Four brushes take the welding current off a turntable's slip ring. I need the piece that gathers it, 200 A from each, and hands all 800 A (60% duty) to one rope.

Datum: the table's axis, and the plane z = 0 on which the brush holders bear from below.

- Holders: four, on the +x, +y, -x and -y axes, each 50 wide and reaching from 45 to 110 mm out. Their brush channels are open on top and must be closed by your face. Each has two M6 threads, 72.5 out and 19 to either side.
- Brushes are drawn out radially; studs beside them reach 159 mm out.
- Above: an insulating plate with M6 screws on a 170 mm circle at 45, 135, 225 and 315°.
- Rope: a lug with a 42 mm palm bears on the plane y = -180 from outside, with an M12 bolt at x = 76, z = -36.
- The slip ring, 80 across, passes through the centre from above.

Yearly need: 60.

One piece of 6 mm copper, cut flat and bent once, collects and delivers the current without a joint of its own.

The disc is 220 mm across with a 90 mm bore. That covers the brush channels from their inner ends at 45 mm to their outer ends at 110, so the holders need no fourth wall, and the slip ring still passes. Eight 6.6 mm holes take the holders' screws and four the screws to the insulating plate.

A tongue 48 mm wide leads to the rope. Its section is 48 x 6 = 288 mm², so 800 A gives 2.8 A/mm². It runs at x = 76, beside the holder on -y. On that holder's own axis the bent end would stand only 15 mm behind the studs, in the way of the hand that changes the brush.

The end is bent down to offer the lug an upright face, with a 13.5 mm hole for the M12 bolt. The inside radius is 9 mm, one and a half times the thickness, which is gentle on the copper.

CAD program (FreeCAD, mm):

```python
"""Bus plate. Its tongue is bent down to take the rope's lug."""

import FreeCAD as App
import Part
from FreeCAD import Vector
from math import cos, radians, sin

TABLE_T = 30
TABLE_TOP = 600
TABLE_Z = TABLE_TOP - TABLE_T
SPACER_T = 25
CENTRE_HOLE = 90
RING_H = 50
RING_STEP = 10
SEAT_TOP = TABLE_Z - SPACER_T - RING_H - RING_STEP
PLATE_T = 20
SEAT_T = 25
DECK_Z = SEAT_TOP - SEAT_T - PLATE_T
INSULATION_T = 20
BUS_D, BUS_T, BUS_PCD, TONGUE_X, TONGUE_W, TONGUE_FROM, TONGUE_Z = 220, 6, 170, 76, 48, -40, 378
BUS_BEND = 1.5 * BUS_T
BUS_Z = DECK_Z - INSULATION_T - BUS_T
BRUSHES = 4
HOLDER_SCREWS = 38
HOLDER_SCREW_X = 72.5
ROPE_Y = -180
CLEAR = {3: 3.4, 4: 4.5, 5: 5.5, 6: 6.6, 8: 9, 10: 11, 12: 13.5, 16: 17.5}
Y = Vector(0, 1, 0)
Z = Vector(0, 0, 1)
ORIGIN = Vector(0, 0, 0)


def polar(radius, angle, z=0):
    return Vector(radius * cos(radians(angle)), radius * sin(radians(angle)), z)


def bolt_circle(diameter, count, z=0, start=0):
    return [polar(diameter / 2, start + 360 * k / count, z) for k in range(count)]


def both(size):
    return (-size / 2, size / 2)


def rod(diameter, length, place=ORIGIN, along=Z):
    return Part.makeCylinder(diameter / 2, length, place, along)


def drill(shape, diameter, depth, places=(ORIGIN,), along=Z):
    return shape.cut([rod(diameter, depth, p, along) for p in places])


def folded(start, corner, end, thickness, radius, x):
    """The section of a sheet bent down at its corner, with the outside through the three (y, z) points."""
    outer = radius + thickness
    (y0, top), (y1, _), (_, low) = start, corner, end
    cy, cz = y1 + outer, top - outer

    def point(y, z):
        return Vector(x, y, z)

    def bend(r):
        middle = point(cy - r * cos(radians(45)), cz + r * sin(radians(45)))
        return Part.Arc(point(cy, cz + r), middle, point(cy - r, cz)).toShape()

    return Part.Face(Part.Wire([
        Part.makeLine(point(y0, top), point(cy, top)),
        bend(outer),
        Part.makeLine(point(y1, cz), point(y1, low)),
        Part.makeLine(point(y1, low), point(y1 + thickness, low)),
        Part.makeLine(point(y1 + thickness, low), point(y1 + thickness, cz)),
        bend(radius),
        Part.makeLine(point(cy, top - thickness), point(y0, top - thickness)),
        Part.makeLine(point(y0, top - thickness), point(y0, top)),
    ]))


BRUSH_PLACES = [App.Rotation(Z, 360 * k / BRUSHES) for k in range(BRUSHES)]
HOLDER_HOLES = [Vector(HOLDER_SCREW_X, y, 0) for y in both(HOLDER_SCREWS)]
BUS_HOLES = [place.multVec(hole) for place in BRUSH_PLACES for hole in HOLDER_HOLES]
BUS_SCREWS = bolt_circle(BUS_PCD, BRUSHES, start=180 / BRUSHES)

bolt = TONGUE_Z - BUS_Z
plate = rod(BUS_D, BUS_T)
section = folded((TONGUE_FROM, BUS_T), (ROPE_Y, BUS_T), (ROPE_Y, bolt - TONGUE_W / 2), BUS_T, BUS_BEND, TONGUE_X - TONGUE_W / 2)
plate = plate.fuse(section.extrude(Vector(TONGUE_W, 0, 0))).removeSplitter()
plate = drill(plate, CENTRE_HOLE, BUS_T)
plate = drill(plate, CLEAR[6], BUS_T, BUS_HOLES + BUS_SCREWS)
plate = drill(plate, CLEAR[12], BUS_T, [Vector(TONGUE_X, ROPE_Y, bolt)], Y)

result = plate.removeSplitter()
Part.show(result)
```
